This is the right-hand landing skid of a 60 kg spraying drone, 300 a year. Take the floor under the frame's middle as datum, x to the rear, y to the right, z up.

Two sockets on the frame, with 22.5 mm bores 40 mm deep, receive its ends. Their closed ends lie at x -225, y 139, z 482 and at x 233, y 139, z 411. Both axes lean 8.5°, running rearward as they go down, and an M5 bolt crosses each one sideways, 26 mm from the closed end.

Rubber feet, 35 mm in diameter and 34 mm long, clamp round the skid at x -304 and 294 and touch the floor. An M5 screw holds a lamp to the front leg at z 215, and another holds a cross brace to the rear leg at z 212; both point inward, roughly level. For steadiness the feet should stand well outside the sockets.

Worst case: this skid lands first and takes the whole weight, 589 N. Mud, pesticide and stones are normal.

One continuous tube gives two legs and a runner without a joint, so I bend it from 22.2 x 2.4 mm aluminium. 6061 is bent in the T4 temper, solution-treated but not yet aged, and then aged to T6; annealed tube would stay soft. Powder coating covers it against pesticide.

The bare tube enters the 22.5 mm sockets with about 0.3 mm of play; a coating 0.07 mm thick leaves about 0.13 mm. The legs spread to y 213 in front and 182 behind, against 139 at the sockets. At both feet the axis runs 17.5 mm above the floor, half a foot's diameter; between them the runner rises to about 90 mm.

If each leg takes half of 589 N, the front foot stands about 113 mm from its socket's mouth in plan. That gives 33 N m, and with a section modulus of 670 mm³ about 50 MPa, far below the yield of aged 6061.

All bends have a 60 mm radius, 2.7 diameters, so one bending die makes them all. Four 5.5 mm cross holes take the socket bolts, the lamp and the brace.

The part in CadQuery (millimetres):

```python
"""Skid right."""

import math
import cadquery as cq


def sin(angle):
    return math.sin(math.radians(angle))


def cos(angle):
    return math.cos(math.radians(angle))


SIDES = (-1, 1)
CLEAR = {3: 3.4, 4: 4.5, 5: 5.5, 6: 6.6}  # clearance holes of metric screws
PLATE = 3.04  # all sheet of the frame
FRAME_X, FRAME_Z = -1, 481
DECK_TILT = 8.5
DECK_RISE = 69
FRAME = cq.Location((FRAME_X, 0, FRAME_Z), (0, 1, 0), -DECK_TILT)
HINGE_H = 54
DECK_FACE = HINGE_H / 2 + PLATE
ARMS = [(-1, -1), (1, -1), (1, 1), (-1, 1)]  # end and side: front left, rear left, rear right, front right
SKID_D = 22.225
SKID_WALL = 2.4
SKID_R = 60
FOOT_D = 35
LEG = (221, 139)
LEG_FLANGE = 5
LEG_DEPTH = 40
LEG_BOLT = LEG_FLANGE + LEG_DEPTH - 14
SKID_CORNERS = [(-408, 204, 140), (-366, 214, FOOT_D / 2), (-266, 212, FOOT_D / 2), (-160, 192, 88), (140, 186, 94), (250, 182, FOOT_D / 2), (424, 182, FOOT_D / 2)]
LEG_DROP = {-1: 105, 1: 85}  # from the deck to the first bend
BRACE_Z = 212
LAMP_Z = 215


def at(frame, *point):
    return cq.Vector(*(frame * cq.Location(point)).toTuple()[0])


def leg_point(end, side, drop):
    """On the axis of a leg socket, measured down from the underside of its deck."""
    return at(FRAME, end * LEG[0], side * LEG[1], -end * DECK_RISE - DECK_FACE - drop)


def skid_corners(side):
    return [
        leg_point(-1, side, LEG_FLANGE),
        leg_point(-1, side, LEG_DROP[-1]),
        *(cq.Vector(x, side * y, z) for x, y, z in SKID_CORNERS),
        leg_point(1, side, LEG_DROP[1]),
        leg_point(1, side, LEG_FLANGE),
    ]


def on_leg(end, side, z):
    """The place and the upward direction of a leg's long straight at a height."""
    low, high = (skid_corners(side)[i] for i in ((2, 1) if end < 0 else (-3, -2)))
    return low + (high - low) * ((z - low.z) / (high.z - low.z)), (high - low).normalized()


SADDLE_LEGS = ARMS[1:]  # the brace's two ends, and the lamp
SADDLE_ANGLE = math.degrees(math.asin(-on_leg(1, 1, BRACE_Z)[1].y))


def saddle_bolt(end, side):
    """On the leg's axis, at the lamp in front and the brace behind: the place, and the bolt's direction inward."""
    place, up = on_leg(end, side, LAMP_Z if end < 0 else BRACE_Z)
    inward = cq.Vector(0, -side, 0)
    square = (inward - up * up.dot(inward)).normalized()
    return place, square * cos(SADDLE_ANGLE) + up * sin(SADDLE_ANGLE)


def skid_holes(side):
    """Cross holes: a point on the tube's axis, and the direction."""
    saddles = [saddle_bolt(*leg) for leg in SADDLE_LEGS if leg[1] == side]
    return [(leg_point(end, side, LEG_BOLT), cq.Vector(0, -side, 0)) for end in SIDES] + saddles


side = 1
corners = skid_corners(side)
path = cq.Wire.makePolygon(corners).fillet(SKID_R)

skid = (
    cq.Workplane(cq.Plane(corners[0], normal=corners[1] - corners[0]))
    .circle(SKID_D / 2)
    .circle(SKID_D / 2 - SKID_WALL)
    .sweep(path)
)

for place, along in skid_holes(side):
    bore = cq.Workplane(cq.Plane(place, normal=along)).circle(CLEAR[5] / 2).extrude(SKID_D, both=True)
    skid = skid.cut(bore)

result = skid
```
